- Two of these carry the battery of a toy quadcopter above its circuit board.
- The battery is a soft pouch of 4.6 g, 25 x 17 mm, with a flat underside. That underside must lie 2.5 mm above the board, so that it clears the parts soldered there.
- Free patches on the board: one toward each end of the battery, centred 8.7 and 11.3 mm from its middle, each 4 mm along the battery and 10 mm across it.
- In a 1 m fall the battery brings 0.045 J. The surrounding shell stops it sideways, endways and upward after less than 1 mm; downward there are only the pads.
- It must stay put in flight with no other fixing, and nothing hard may press into the pouch.
- 200,000 a year.

A soft pouch wants a soft support, and the same piece has to hold it, so the pad is double-sided foam tape. It sticks to the board below and the battery above, without a clip or a separate adhesive.

The tape's 2.5 mm thickness sets the battery's height directly. In plan the pad is 3 x 8 mm, which leaves at least 0.5 mm round it on its patch for placing by hand. One pad overhangs the battery's end by 0.3 mm, so the two give about 45 mm² of adhesive for a battery that weighs 0.045 N. The shell takes the larger movements in a fall, but downward there are only the pads. Ordinary foam tape pushes back with 0.2 MPa at most up to half its thickness, so 45 mm² would take up 0.2 x 45 x 1.25 = 11 N mm, or 0.011 J of the 0.045 J, and the pouch could be driven onto the soldered parts. So the tape is a dense acrylic foam, which yields to a steady push but stiffens under a blow. At the speed of the fall it must average at least 0.9 MPa over the first 1.25 mm, which takes up 0.9 x 45 x 1.25 = 51 N mm, or 0.051 J; a drop with the battery in place has yet to show it.

A steel-rule die cuts the outline in one stroke. The corners have a radius of 0.5 mm.

The model, in CadQuery:

```python
"""Cell pad."""

import cadquery as cq

PAD = (3, 8, 2.5)  # dense acrylic foam tape, adhesive on both faces; ordinary foam is too weak for a fall
PAD_R = 0.5

pad = (
    cq.Workplane("XY")
    .box(*PAD, centered=(True, True, False))
    .edges("|Z")
    .fillet(PAD_R)
)

result = pad
```
